Four of these stand a vacuum chamber on an optical table; 200 are needed a year. Heights are from the table, radii from the chamber's vertical axis.

- The chamber ends in a round flange of radius 101.5, from 22.4 to 44.4 high. Above it the chamber's body overhangs the rim: its underside is 44.5 high and reaches out to radius 106.5. At each foot its rim has a radial 1/4-28 thread, 10.5 deep, 33.4 high.
- The flange's seal bolts hang under it at radius 90.5, 9° to each side of the foot's centre line, on washers of 14.3. A ring spanner must reach them with the feet in place.
- The table has either 1/4-20 holes at radius 125.7 or M6 holes at radius 123.7.
- Worst load: about 250 N down on one foot, when someone leans on the chamber's side.
- Dry laboratory air; the chamber is baked at 120 °C on its feet. It must be possible to shim or remove one foot alone.

The load should rest on metal, not hang on a screw. So the foot is an angle with a 4 mm ledge under the flange's rim, and the bolt only holds it there. On 60 mm² or more of contact, 250 N is about 4 MPa, so 6061 aluminium is ample and quick to mill. In the T6 temper it still yields only above 200 MPa at 120 °C.

The seat is cut to the flange's own radius of 101.5; together with the ledge it stops the foot from turning on its single bolt. The leg is 10 thick and 41 high, 3.4 short of the flange's top and 3.5 under the body.

Width is set by the spanner. At 20 wide, the foot's inner corners stay 9.1 from the axes of the neighbouring seal bolts and 2 from their washers.

The toe is 8 thick. Its radial slot is 7.2 wide with its end centres at 122.7 and 128.7, so it takes the M6 screw at 123.7 as well as the 1/4-20 at 125.7. The bake widens the steel flange's radius by about 0.2; with the table screws slackened, the slot lets each foot follow. A 3 mm fillet joins toe and leg.

The part in build123d (millimetres):

```python
"""Foot. An angle whose ledge carries the base flange and whose leg is bolted to its rim; the chamber's axis is at x = 0."""

from collections import namedtuple
from math import sqrt
from build123d import *

Thread = namedtuple("Thread", "d pitch core clear")
UNF_5_16 = Thread(7.94, 1.058, 6.9, 8.4)  # 5/16-24
UNF_1_4 = Thread(6.35, 0.907, 5.5, 6.7)  # 1/4-28
ConFlat = namedtuple("ConFlat", "d thick circle bolts thread wall tip gasket_bore")
CF160 = ConFlat(203, 22, 181, 20, UNF_5_16, 171.4, 166.1, 152.6)
KNIFE_DEPTH = 0.65
GASKET_T = 2
KNIFE_BITE = 0.3
FLANGE_GAP = GASKET_T - 2 * (KNIFE_DEPTH + KNIFE_BITE)
BEAM_Z = 107
BODY_H = 125
Port = namedtuple("Port", "cf reach bore holes tapped drilled grooves groove_w groove_depth")
MAIN = Port(CF160, BODY_H / 2, 163, 40, 9.7, 11.3, (3, 4.8), 1, 0.5)
TABLE_PITCH = 25.4  # 1/4-20 optical table
FOOT_SCREW_R = 3.5 * TABLE_PITCH * sqrt(2)
FOOT_W, FOOT_H, FOOT_TOE_T, FOOT_OUTER_R = 20, 41, 8, 137  # narrow, so that a spanner passes it to the base bolts
FOOT_LEDGE, FOOT_LEG_T, FOOT_FILLET, FOOT_CORNER = 4, 10, 3, 6
FOOT_SLOT_W, FOOT_SLOT_TRAVEL = 7.2, 6  # for 1/4-20 on a grid of 25.4 or M6 on one of 25
BASE_Z = BEAM_Z - MAIN.reach - FLANGE_GAP - CF160.thick  # underside of the base flange
FOOT_BOLT_Z = BASE_Z + CF160.thick / 2
ON_BASE = (Align.CENTER, Align.CENTER, Align.MIN)


def section(*points):
    """A closed outline of (radius, height) in the XZ plane."""
    with BuildSketch(Plane.XZ) as outline:
        with BuildLine():
            Polyline(*points, close=True)
        make_face()
    return outline.sketch


rim = CF160.d / 2
heel, leg = rim - FOOT_LEDGE, rim + FOOT_LEG_T
with BuildPart() as foot:
    side = section((heel, 0), (FOOT_OUTER_R, 0), (FOOT_OUTER_R, FOOT_TOE_T), (leg, FOOT_TOE_T), (leg, FOOT_H), (heel, FOOT_H))
    extrude(side, FOOT_W / 2, both=True)
    fillet(foot.edges().filter_by(Axis.Y).sort_by_distance((leg, 0, FOOT_TOE_T))[0], FOOT_FILLET)
    fillet(foot.edges().filter_by(Axis.Z).group_by(Axis.X)[-1], FOOT_CORNER)
    with Locations((0, 0, BASE_Z)):
        Cylinder(rim, CF160.thick, rotation=(0, 0, 180), align=ON_BASE, mode=Mode.SUBTRACT)
    with Locations(Pos(leg, 0, FOOT_BOLT_Z) * Rot(0, 90, 0)):
        Hole(UNF_1_4.clear / 2)
    with BuildSketch(), Locations((FOOT_SCREW_R, 0)):
        SlotCenterToCenter(FOOT_SLOT_TRAVEL, FOOT_SLOT_W)
    extrude(amount=FOOT_TOE_T, mode=Mode.SUBTRACT)

result = foot.part
```
